Design the lid for the rear opening of a robot's elbow, through which fitters reach motor, belt and wires. The housing's joint face, seen from the elbow axis's foot on it, is 54 mm wide to each side and runs from 75 mm below to 78.5 mm above, with crowned sides and a 7.5 mm sealing rim. It has four M4 threads, 7.5 mm deep, at ±44 mm across and at −65 and +68 mm. A foam gasket between the two needs exactly 1 mm of gap and pushes back with about 375 N in all. The joint face lies 56 mm from the elbow axis. As the elbow bends, the lid swings between the cheeks of the upper arm's fork, 57 mm to each side of the middle, and past a ridge about 110 mm from that axis. The lid gets hosed down and knocked. 400 are made each year.

With only four screws the lid itself must carry the seal's pressure between them, so it is a deep shell and not a flat plate. A356 in sand suits 400 a year and takes knocks. The body is 26 mm high with a 4.2 mm top. Its sides slope in far more than the mould needs, to pass the fork's ridge: with upright sides the top edge would lie √((56 + 1 + 26)² + 78.5²) = 114 mm from the elbow axis and strike, but as drawn the lid stays within 99 mm. The rim's inner edge is up to 6.4 mm high and would drag on the sand if it stood upright, so it has 2° of draft: the opening narrows inward, by 0.2 mm on each side.

The rim is milled flat and is at least 7.3 mm wide, nearly as wide as the housing's. Screw heads sit in 9 mm pockets, 5 mm above the rim. From the rim side, each hole has a 6 mm seat, 3 mm deep, for a pressed-in sleeve 4 mm long. The sleeve stands 1 mm proud and sets the gasket's gap, as long as the screw is tightened to no more than 1.2 N m. It then pulls with about 1.2 / (0.2 × 0.004) = 1500 N, and the sleeve's end of 12.4 mm² presses on the aluminium with 121 MPa; A356-T6 yields at about 165 MPa, and at twice the torque the sleeve would sink in. An M4 × 12 screw then reaches 12 − 5 − 1 = 6 mm into the thread.

The part in FreeCAD (millimetres):

```python
"""Elbow cover."""

import math
import FreeCAD as App
import Part
from FreeCAD import Vector


def grid(us, vs):
    return [(u, v) for u in us for v in vs]


FOAM = 1
LIMITER_D, LIMITER_L = 6, 4  # a sleeve round each of the lid's screws sets the gasket's squeeze
CLEAR = {2.5: 2.9, 3: 3.4, 4: 4.5, 5: 5.5, 6: 6.6, 8: 8.5}
ELBOW_COVER_SCREWS = grid((-44, 44), (-65, 68))
ELBOW_LIP = 7.5  # the width of the sealing faces of housing and cover
MOUTH_DRAFT = 2  # degrees, on the inner edge of the cover's rim


def barrel_section(z, half, low, high, r=7, bulge=2.5):
    """A rounded rectangle with crowned sides; top and bottom rise to a faint ridge in the middle."""
    h, a, b, mid = half - bulge, low + bulge, high - bulge, (low + high) / 2
    ridge, crown = Vector(0, low, z), Vector(h / 2, low + 0.37 * bulge, z)
    end = Part.Circle(ridge, crown, Vector(h, a, z))
    side = Part.Circle(Vector(h, a, z), Vector(half, mid, z), Vector(h, b, z))

    # the corner's circle touches both arcs from within
    c1, r1 = end.Center, end.Radius
    c2, r2 = side.Center, side.Radius
    across = c2 - c1
    dist = across.Length
    along = (dist ** 2 + (r1 - r) ** 2 - (r2 - r) ** 2) / (2 * dist)
    off = math.sqrt((r1 - r) ** 2 - along ** 2)
    centre = c1 + across * (along / dist) + Vector(-across.y, across.x, 0) * (off / dist)
    t1 = c1 + (centre - c1) * (r1 / (r1 - r))
    t2 = c2 + (centre - c2) * (r2 / (r2 - r))
    outward = t1 + t2 - centre * 2
    middle = centre + outward * (r / outward.Length)

    quarter = [ridge, crown, t1, middle, t2]
    right = quarter + [Vector(half, mid, z)] + [Vector(p.x, low + high - p.y, z) for p in reversed(quarter)]
    points = right + [Vector(-p.x, p.y, z) for p in reversed(right[:-1])]
    points[-1] = points[0]
    return Part.Wire([Part.Arc(*points[i:i + 3]).toShape() for i in range(0, len(points) - 1, 2)])


ELBOW_GRIP = 5
ELBOW_RIM, ELBOW_COVER_H = (54, -75, 78.5), 26


def elbow_cover_blank():
    """Lies on z = 0, with x across the arm."""
    half, v0, v1 = ELBOW_RIM

    def shell(wall, low):
        rows = [(low, 0, 0, 7), (3, 0.4, 0.4, 7), (ELBOW_COVER_H - 3, 15, 32, 14),
                (ELBOW_COVER_H - 0.8, 17.5, 36.5, 13), (ELBOW_COVER_H, 21, 42, 11)]
        sections = []
        for k, (z, a, b, r) in enumerate(rows):
            drop = wall * (0, 0.4, 1, 1, 1)[k]
            inset_u = a + wall * (1 - k / 5)
            inset_v = b + wall * (1 - k / 5 if k > 1 else 1)
            sections.append(barrel_section(z - drop, half - inset_u, v0 + inset_v, v1 - inset_v, r))
        return Part.makeLoft(sections, True, True)

    def opening(z):
        """It narrows inward, and leaves the lip its full width at z = 0."""
        lip = ELBOW_LIP + z * math.tan(math.radians(MOUTH_DRAFT))
        return barrel_section(z, half - lip, v0 + lip, v1 - lip)

    mouth = Part.makeLoft([opening(-3), opening(37)], True, True)
    cavity = shell(4.2, -2).common(mouth)
    for u, v in ELBOW_COVER_SCREWS:
        cavity = cavity.cut(Part.makeCone(7, 8.5, 40, Vector(u, v, -3)))
    return shell(0, -1.5).cut(cavity)


piece = elbow_cover_blank()

# rim
piece = piece.cut(Part.makeBox(120, 166, 3, Vector(-60, -81, -3)))

for u, v in ELBOW_COVER_SCREWS:
    # screw holes
    piece = piece.cut(Part.makeCylinder(CLEAR[4] / 2, ELBOW_GRIP + 1, Vector(u, v, 0)))
    # screw pockets
    piece = piece.cut(Part.makeCylinder(9 / 2, 14, Vector(u, v, ELBOW_GRIP)))
    # seats of the limiters
    piece = piece.cut(Part.makeCylinder(LIMITER_D / 2, LIMITER_L - FOAM, Vector(u, v, 0)))

result = piece
Part.show(result)
```
